Seal the joint between a servo motor's encoder cover and the flat aluminium face it sits on, against splashed coolant (IP65).

Coordinates are from the motor's axis. The cover's rim is 2 wide and stands 0.8 above the face; solid lugs outside it set that distance. The rim's outside is a cross, 80 over all, with arms 33.6 wide. Between the arms it steps in to 31.6 from each mid-plane, with 4 mm inner radii, and each corner is hollowed by a 6.3 radius about (32.25, 32.25). The lugs' feet begin 0.2 outside this outline.

Inside, on the same face, lies the encoder's carrier, 67.6 across; from 1.2 up it overhangs to 70. The joint is closed with the motor upright and the cover in one hand, so nothing may slip. 30,000 a year.

A flat joint with an irregular outline suits a cut sheet better than a cord, which would need a groove round every step. Nitrile resists oil and coolant. The sheet is self-adhesive on the housing's side, so it stays in place while the cover is brought up.

It is 1 mm thick and is squeezed to 0.8, or 20 %. The lugs fix that, so screw torque does not matter.

The outline follows the cover's rim, set in by 0.1, which keeps it 0.3 from the lugs' feet. The band is 3.1 wide under a 2 mm rim, so the rim keeps nearly all its width on rubber if the cover sits a little to one side. It cannot be much wider: at the inner radii it already comes within about 0.2 of the carrier's sole. The carrier's overhang passes above it.

The part in build123d (millimetres):

```python
"""Cover gasket."""

from math import radians, tan
from build123d import *

frame = 80
arm_half = 25.7
recess_r = 6.3
edge_r = 1
arm_draft = 1
cover_arm_half, cover_step, cover_step_r = 16.8, 31.6, 4
gasket_t = 1
gasket_w = 3
half = frame / 2
recess_root = arm_half + (half - arm_half) * tan(radians(arm_draft))


def four_times(*points):
    """The points, and their copies at each quarter turn."""
    return [(x * c - y * s, x * s + y * c) for c, s in ((1, 0), (0, 1), (-1, 0), (0, -1)) for x, y in points]


def cover_section(inset=0.0):
    """The outline of the cover's rim, set in by inset."""
    reach, arm, step = half - inset, cover_arm_half - inset, cover_step - inset
    with BuildSketch() as section:
        Polygon(*four_times((reach, arm), (step, arm), (step, step), (arm, step), (arm, reach)))
        fillet(section.vertices().sort_by_distance((0, 0, 0))[:8], cover_step_r + inset)
        with Locations(four_times((recess_root + recess_r, recess_root + recess_r))):
            Circle(recess_r + inset, mode=Mode.SUBTRACT)
        by_reach = section.vertices().sort_by(lambda v: max(abs(v.X), abs(v.Y)))
        corners = [v for v in by_reach if min(abs(v.X), abs(v.Y)) > arm + cover_step_r + inset + 0.5]
        fillet(by_reach[-8:] + corners, edge_r)
    return section.sketch


with BuildPart() as part:
    with BuildSketch():
        add(cover_section(0.1))
        add(cover_section(0.2 + gasket_w), mode=Mode.SUBTRACT)
    extrude(amount=gasket_t)

result = part.part
```
